This is the stiff inside of a toy's wheel; a soft tyre is made separately and goes over it. Datum is the middle of the tread, on the axle, outward positive.

The axle's end is 2.3 mm across, knurled, from -1.2 to 5.4 mm. A loose 6 mm washer lies against the hub at -1.4 mm. The toy's body reaches into the wheel as a boss: its end is at 0.7 mm and 12.4 mm across, it swells to 18.6 mm further in, and a 7 mm hole in it lets the hub through.

The finished wheel is 38 mm across with an 8.5 mm tread. Its outer face is a dome, 7.9 mm out at the middle and 5 mm at radius 12.8. Leave the tyre at least 1 mm everywhere, and something that stops it slipping round.

Loads are 25 N from a cat standing on the toy, a 50 N pull outward and 7.8 mN m from the motor. It goes on once the body is closed, in a hand press. 400,000 a year.

Because the body reaches into the wheel, the core is an open cup: a domed web outside, a rim round the edge and a hub in the middle. The rim is 33 mm across, 5.5 mm wide and about 2 mm thick. Its corners are rounded, so that the tyre slips over.

The 5.4 mm hub passes the boss's hole with 0.8 mm all round. Its blind bore is 2.28 mm, 0.02 mm under the axle before the knurl counts, and grips over about 6 mm. I estimate that friction alone holds 100 N, twice the pull asked for; that is to be tested.

The web is 1.3 mm thick and follows the dome 1.5 mm below its surface. Six ribs of 1 mm stiffen it from the hub to the edge of the dome and stay clear of the boss. Between them, six 3 mm holes at radius 9.5 let the tyre lock in.

ABS is stiff enough and moulds in one shot. The gate is on top of the web, where the tyre covers it. The ribs are up to 3 mm high and would drag in the mould with parallel sides, so they have 0.5° of draft a side: 1 mm thick at the tip, they are about 1.05 mm at the root.

CAD program (CadQuery, mm):

```python
"""Wheel core."""

import math
import cadquery as cq

LEAD_IN, ROOT_R = 0.3, 0.5  # chamfer at the mouth of the bore, radius of inside corners
RIB = 1  # thickness at the tip
DRAFT = 0.5  # of the ribs, degrees a side
DOME_R, DOME_STEP, DOME_TOP = 12.8, 5, 7.9
RIM_IN, RIM_OUT, RIM_HALF = 14.4, 16.5, 2.75
TYRE_SKIN = 1.5
WEB_T = 1.3
WEB_HOLES, WEB_HOLE_D, WEB_HOLE_AT = 6, 3, 9.5
HUB_D = 5.4
HUB_Z = -1.4
HUB_BORE_Z = 5.4
AXLE_SEAT_D = 2.3
GRIP = 0.02


def pilot(d, depth, slope=0.0):
    """A cored hole from z = 0 upward, with a lead-in."""
    return (
        cq.Workplane("XZ")
        .polyline([(0, 0), (d / 2 + LEAD_IN, 0), (d / 2, LEAD_IN), (d / 2 - slope * depth, depth), (0, depth)])
        .close()
        .revolve(360, (0, 0, 0), (0, 1, 0))
    )


DOME_BALL = (DOME_R**2 + (DOME_TOP - DOME_STEP) ** 2) / (2 * (DOME_TOP - DOME_STEP))


def dome(r, under=0.0):
    """The point of the hub dome at that radius, or of a face so far under it."""
    return r, DOME_TOP - DOME_BALL + math.sqrt((DOME_BALL - under) ** 2 - r**2)


def core_outline(less=0.0):
    """Half the section of the core's outside; the tyre's seat is that, less its stretch."""
    r = RIM_OUT - less
    return (
        cq.Workplane("XZ")
        .moveTo(*dome(0, TYRE_SKIN))
        .threePointArc(dome(DOME_R / 2, TYRE_SKIN), dome(DOME_R - 1, TYRE_SKIN))
        .lineTo(DOME_R - 0.4, RIM_HALF)
        .lineTo(r - 1.8, RIM_HALF)
        .tangentArcPoint((r, RIM_HALF - 1.8), relative=False)
        .lineTo(r, -RIM_HALF + 1)
        .tangentArcPoint((r - 1, -RIM_HALF), relative=False)
        .lineTo(0, -RIM_HALF)
        .close()
    )


# from its tip up into the web
rib = (
    cq.Workplane("XY", origin=(DOME_R / 2, 0, RIM_HALF - WEB_T + 0.4))
    .rect(DOME_R - 1, RIB)
    .extrude(DOME_TOP, taper=-DRAFT)
)

under = TYRE_SKIN + WEB_T
rounded = (HUB_D / 2 + 0.1, RIM_IN - 0.1)  # radii of the edges at the top of the hub and inside the rim
room = (
    cq.Workplane("XZ")
    .moveTo(*dome(HUB_D / 2 + 0.1, under))
    .threePointArc(dome(DOME_R / 2, under), dome(DOME_R - 1.8, under))
    .lineTo(DOME_R - 1, RIM_HALF - WEB_T)
    .lineTo(RIM_IN - 0.1, RIM_HALF - WEB_T)
    .lineTo(RIM_IN, -RIM_HALF)
    .lineTo(0, -RIM_HALF)
    .lineTo(0, HUB_Z)
    .lineTo(HUB_D / 2, HUB_Z)
    .close()
    .revolve(360, (0, 0, 0), (0, 1, 0))
    .edges("%CIRCLE")
    .filter(lambda e: any(abs(e.radius() - r) < 1e-3 for r in rounded))
    .fillet(ROOT_R)
)
for i in range(WEB_HOLES):  # ribs from the hub to the edge of the dome
    room = room.cut(rib.rotate((0, 0, 0), (0, 0, 1), (i + 0.5) * 360 / WEB_HOLES))

web_holes = (
    cq.Workplane("XY")
    .polarArray(WEB_HOLE_AT, 0, 360, WEB_HOLES)
    .circle(WEB_HOLE_D / 2)
    .extrude(DOME_TOP)
)

core = (
    core_outline()
    .revolve(360, (0, 0, 0), (0, 1, 0))
    .cut(room)
    .cut(web_holes)
    .cut(pilot(AXLE_SEAT_D - GRIP, HUB_BORE_Z - HUB_Z).translate((0, 0, HUB_Z)))
)

result = core
```
